A status lamp on a robot's circuit board has to be visible from outside the cover. The lamp is up to 1 mm high and sits on a board whose top is 9 mm below the cover's outer face, directly under a 2.7 mm round hole in the 2 mm thick roof. The part brings the light up to that face, must not be pushed out or in by a child's finger, and is fitted from inside before the cover closes. Each robot has two, so 4,000 are needed a year.

Clear polycarbonate carries the light and survives being poked. The pipe is 2.5 mm across, an easy fit in the 2.7 mm hole, and ends 7.5 mm below the outer face. That leaves 1.5 mm above the board, enough for the lamp and a small gap.

A 4.4 mm flange, 1.1 mm thick, bears against the roof's inside. It stops the pipe coming out and gives the adhesive a face to hold, which resists a push inward. The flange is also the widest section, so the mould parts there and the gate sits on its rim, out of sight and out of the light's path. Below it the stem tapers for release. The top stands 0.2 mm proud with a bevelled edge.

The model, in CadQuery:

```python
"""Light pipe. Brings a lamp's light from the main board to the tail's roof; z = 0 is the roof's outside."""

import cadquery as cq

WALL = 2.0
TAIL_Z = 46.2
PIPE_D = 2.5
PIPE_FLANGE_D = 4.4
BOARD_Z = 35.6
BOARD_T = 1.6
BOARD_TOP = BOARD_Z + BOARD_T

length = TAIL_Z - BOARD_TOP - 1.5
result = (
    cq.Workplane("XZ")
    .polyline([
        (0, 0.2),
        (PIPE_D / 2 - 0.3, 0.2),
        (PIPE_D / 2, -0.1),
        (PIPE_D / 2, -WALL),
        (PIPE_FLANGE_D / 2, -WALL),
        (PIPE_FLANGE_D / 2, -WALL - 1.1),
        (PIPE_D / 2, -WALL - 1.1),
        (PIPE_D / 2 - 0.15, -length),
        (0, -length),
    ])
    .close()
    .revolve(360, (0, 0, 0), (0, 1, 0))
)
```
